- Twelve earthed steel tie rods, 24 mm in diameter, clamp a stack of live electrolyzer cells. Each needs insulation from its lower nut into the head; 1,200 a year.
- Heights are from the nut's upper face, on which the part stands.
- Holes that it passes: 26.5 mm in the bottom plate (0 to 34 mm) and in the head's lower plate (440.6 to 478.6 mm); 28 mm in the head's upper plate (478.6 to 508.6 mm). A spring seat closes the top at 508.6 mm.
- Live metal: copper comes within 15 mm of the rod's axis, at 37 to 47 and 428 to 438 mm; cell edges within 18 mm.
- Up to 320 V. Bare metal needs 5.5 mm of clearance.
- During assembly the head stands 35 mm higher, and the part must already guide it.
- Cell heights vary between stacks.
- Dry air, 5 to 80 °C.

A bare rod would pass the copper at 15 − 12 = 3 mm, where 5.5 mm is needed. The insulation therefore has to be unbroken there, and one plain tube from the nut into the head has no joint to leak current.

PVDF tube insulates and stands 80 °C. It only needs sawing, so each stack's set can be cut to suit its measured layers.

The space between rod and hole is 1.25 mm a side. A tube of 26 mm with a 0.8 mm wall leaves 0.2 mm a side to the rod and 0.25 mm to the hole, enough to slide on and to let the head down over it.

The nominal length is 504 mm. With the head 35 mm up, about 28 mm of sleeve already stands in its lower plate. When closed, 4.6 mm stays free at the top. PVDF grows about 0.13 mm per metre and kelvin, so 60 K of warming takes 3.9 mm of that.

The part in FreeCAD (millimetres):

```python
"""Rod sleeve."""

import FreeCAD as App
import Part
from FreeCAD import Vector

SLEEVE_D, SLEEVE_WALL, SLEEVE_SHORT = 26, 0.8, 5  # the wall, and the room to grow when warm
FOOT_H = 92
BASE_T = 40
ANCHOR_SQUARE_H = 20
ANCHOR_CROWN_H = 27
POCKET_DEPTH = 6
INSULATOR_T = 3
COLLECTOR_T = 10
CELLS = 138
TERMINAL_T = 4
SEPARATOR_T, CHANNEL_T, COVER_FRAME_T, MEMBRANE_T, CATHODE_T = 0.4, 0.8, 0.4, 0.2, 0.9
PORT_PLATE_T, TOP_PLATE_T = 38, 30
BASE_Z = FOOT_H - BASE_T
ANCHOR_H = ANCHOR_SQUARE_H + ANCHOR_CROWN_H
ANCHOR_Z = BASE_Z + POCKET_DEPTH - ANCHOR_H
LOWER_COLLECTOR_Z = FOOT_H + INSULATOR_T
LOWER_TERMINAL_Z = LOWER_COLLECTOR_Z + COLLECTOR_T
CELLS_Z = LOWER_TERMINAL_Z + TERMINAL_T
POROUS_LEVEL = SEPARATOR_T + CHANNEL_T
MEMBRANE_LEVEL = POROUS_LEVEL + COVER_FRAME_T
CATHODE_LEVEL = MEMBRANE_LEVEL + MEMBRANE_T
CELL_PITCH = CATHODE_LEVEL + CATHODE_T
UPPER_TERMINAL_Z = CELLS_Z + CELLS * CELL_PITCH
UPPER_COLLECTOR_Z = UPPER_TERMINAL_Z + TERMINAL_T
PORT_PLATE_Z = UPPER_COLLECTOR_Z + COLLECTOR_T + INSULATOR_T
TOP_PLATE_Z = PORT_PLATE_Z + PORT_PLATE_T
SEAT_Z = TOP_PLATE_Z + TOP_PLATE_T
SLEEVE_L = round(SEAT_Z - SLEEVE_SHORT - ANCHOR_Z - ANCHOR_H)
bore = SLEEVE_D - 2 * SLEEVE_WALL
outside = SLEEVE_D
thickness = SLEEVE_L

ring = Part.makeCylinder(outside / 2, thickness)
ring = ring.cut(Part.makeCylinder(bore / 2, thickness + 2, Vector(0, 0, -1)))

result = ring
Part.show(result)
```
